This is the lower half of a small flow cell, in which a jet of sample water strikes a printed pH strip. Datum: the jet's axis, and the deck on which the part stands; x right, y to the rear, in mm.

- The strip is 10 × 30 × 0.5. Its electrode, centred 7 from the rear end, must lie under the jet. Strips are changed often and must find their place unaided.
- A 13 × 10 × 5 plug covers the last 6 of the strip's front end, and must clear deck and part.
- The lid is 5 thick and 24 square. It needs a flat face level with the strip, and four M2.5 × 12 screws at (±9, ±6.5).
- The deck is 9 thick, with pilot holes at x ±18.5 for 2.9 × 16 tapping screws. These stay reachable with the lid on.
- Contact with fresh or salt water. 5 a year.

The strip has to lie flat, level and in one place, which calls for a milled face. White acrylic mills cleanly and doesn't corrode in salt water.

The block is 46 × 18 × 11 mm. A bed 10.2 mm wide and 0.5 mm deep brings the strip level with the top. It is open at the front and ends 7 mm behind the jet's axis, so a strip pushed home has its electrode under the jet. Round reliefs of 3 mm in the bed's corners let the strip's square corners reach the stop. With the block's front face at y -9, 14 mm of strip stands free for the plug.

Four M2.5 threads go right through, and the lid's screws use 7 mm of them. The deck screws sit in 6 mm counterbores, 2.5 mm deep, outside the lid. From there a 16 mm screw reaches 7.5 mm into the 9 mm deck.

The model, in CadQuery:

```python
"""Cell block. The origin lies on the jet's axis in the block's top face, 11 mm above the deck; z points up."""

import cadquery as cq

CLEAR = 3.2
BLOCK_L, BLOCK_W, BLOCK_H, BLOCK_R = 46, 18, 11, 2
BLOCK_SCREW_X, BLOCK_EDGE_R, SINK_D, SINK_H = 18.5, 1, 6, 2.5
LID_SCREWS = (18, 13)
LID_THREAD = 2.5
SENSOR_W = 10
SENSOR_T = 0.5
SENSOR_PAST = 7
SENSOR_BED, BED_RELIEF = SENSOR_W + 0.2, 3  # the cutter runs out into the bed's corners
LID_HOLES = [(x * LID_SCREWS[0] / 2, y * LID_SCREWS[1] / 2) for x, y in ((-1, -1), (1, -1), (1, 1), (-1, 1))]

block = (
    cq.Workplane("XY")
    .rect(BLOCK_L, BLOCK_W)
    .extrude(-BLOCK_H)
    .edges("|Z")
    .fillet(BLOCK_R)
    .faces(">Z")
    .edges()
    .fillet(BLOCK_EDGE_R)
)

# bed of the sensor strip, with its end stop
x, r = SENSOR_BED / 2, BED_RELIEF / 2
bed = (
    cq.Workplane("XY")
    .moveTo(-x, SENSOR_PAST - BLOCK_W)
    .lineTo(-x, SENSOR_PAST - BED_RELIEF)
    .threePointArc((-x - r, SENSOR_PAST - r), (-x, SENSOR_PAST))
    .lineTo(x, SENSOR_PAST)
    .threePointArc((x + r, SENSOR_PAST - r), (x, SENSOR_PAST - BED_RELIEF))
    .lineTo(x, SENSOR_PAST - BLOCK_W)
    .close()
    .extrude(-SENSOR_T)
)

result = (
    block.cut(bed)
    .faces(">Z")
    .workplane(origin=(0, 0, 0))
    .pushPoints([(-BLOCK_SCREW_X, 0), (BLOCK_SCREW_X, 0)])
    .cboreHole(CLEAR, SINK_D, SINK_H)
    .pushPoints(LID_HOLES)
    .hole(LID_THREAD)
)
```
